Under a cargo drone, one beam hangs from two rails and carries the release hook with a 100 kg sling load. The origin is midway between the rails, x across them.

- Rails: 25 mm tubes along y at x = ±120. The beam lies against their undersides. A saddle over each takes two M6 screws from above, at x = ±120 ± 21.5, y = 0.
- Load cell: 56 mm round, hung below at (23, 0), with four M6 threads on a 42 mm circle at 45 degrees. It pulls down with 1,000 N.
- Actuator box: below, open at the top, x 53 to 214 and y -16 to 82. The beam is its lid. M4 inserts at (62, -7), (62, 73), (205, -7) and (205, 73).
- A 4 mm cable comes down at (161, 0).
- The sling's static strap needs an M5 earth point beside the load cell.
- Rain. The shop's tumbler takes 300 mm at most.
- 100 a year.

Rails, load cell and box all meet the beam on flat faces, so one plate can be beam and lid together. I cut it from 8 mm 7075 by laser.

With 1,000 N at x = 23 on a 240 mm span, the left rail takes 404 N. The worst section is through the left pair of cell holes: 52 N m on 63 mm of metal, 77 MPa against a yield near 500. That leaves room for a jerking sling.

The plate tapers to 40 mm at the left end, where the moment fades, and widens to 118 mm on the right to cover the box. Saddle screws and earth screw go into threads in the plate, so no nuts hang below; 8 mm gives M6 enough thread. The other holes are clear, with 9 mm for the cable. That leaves 2.5 mm all round it, where rain would run through into the box, so the hole is filled with neutral-cure silicone once the cable is in. At 368 mm it is too long for the tumbler, so both faces get a small chamfer on the router before anodising.

Anodised all over, the plate would insulate the earth point, and whoever grasps the sling could get a shock. So three places are masked before anodising: the M5 thread, a 12 mm circle round it on the underside, and a strip on top, 20 mm wide and right across the plate at x = -120, where the left rail lies. On a shorter patch the rail could stand on film and paint at either side, and not touch.

The rest of the way to the airframe is up to the neighbours. The plate is 46 mm wide under the left rail, so I ask the landing gear's designer to leave that rail's underside unpainted for 50 mm about y = 0. That reaches only the landing gear, whose painted leg pads bolt up against an anodised deck, so I also ask for one pad's top without paint, and ask the deck's designer to mask the same 80 x 90 mm of its underside. Without all three, the earth point isn't joined to the airframe. The bare spots are greased at assembly against rain.

CAD program (OpenSCAD, mm):

```openscad
// Load beam.

$fn = 96;
eps = 0.01;

// ISO 273, medium
clear_4 = 4.5;
clear_6 = 6.6;

grommet_at = [161, 0];  // the cable's hole, filled with silicone once the cable is in
rail_x = 120;
hook_x = 23;
load_beam_x = [-152, 216];
load_beam_y = [-34, 84];
load_beam_t = 8;
saddle_bolt = 21.5;
cell_pcd = 42;
bonding_at = [-19, 0];  // the screw for a sling's static strap; its thread and seat, and a strip under the left rail, are masked from anodising
housing_x = [53, 214];
housing_screws = [[62, -7], [62, 73], [205, -7], [205, 73]];

function circle_of(pcd, count = 4, start = 45) =
    [for (k = [0 : count - 1])
        let (angle = start + k * 360 / count)
        pcd / 2 * [cos(angle), sin(angle)]];

saddle_bolts = [for (x = [-rail_x, rail_x], dx = [-saddle_bolt, saddle_bolt]) [x + dx, 0]];
cell_bolts = [for (p = circle_of(cell_pcd)) [hook_x, 0] + p];

// Holes of one diameter, through the beam.
module cut_holes(points, d) {
    for (p = points)
        translate([p[0], p[1], -eps])
            cylinder(d = d, h = load_beam_t + 2 * eps);
}

// A polygon through the corners, inner and outer ones rounded to the radius.
module rounded(points, radius) {
    offset(r = -radius) offset(delta = radius)
        offset(r = radius) offset(delta = -radius)
            polygon(points);
}

left = load_beam_x[0];
right = load_beam_x[1];
front = load_beam_y[0];
rear = load_beam_y[1];

difference() {
    linear_extrude(load_beam_t)
        rounded([
            [left, -20],
            [0, front],
            [right, front],
            [right, rear],
            [housing_x[0] - 5, rear],
            [0, -front],
            [left, 20]
        ], 6);

    cut_holes(cell_bolts, clear_6);
    cut_holes([grommet_at], 9);
    cut_holes(housing_screws, clear_4);
    cut_holes(saddle_bolts, 6);
    cut_holes([bonding_at], 5);
}
```
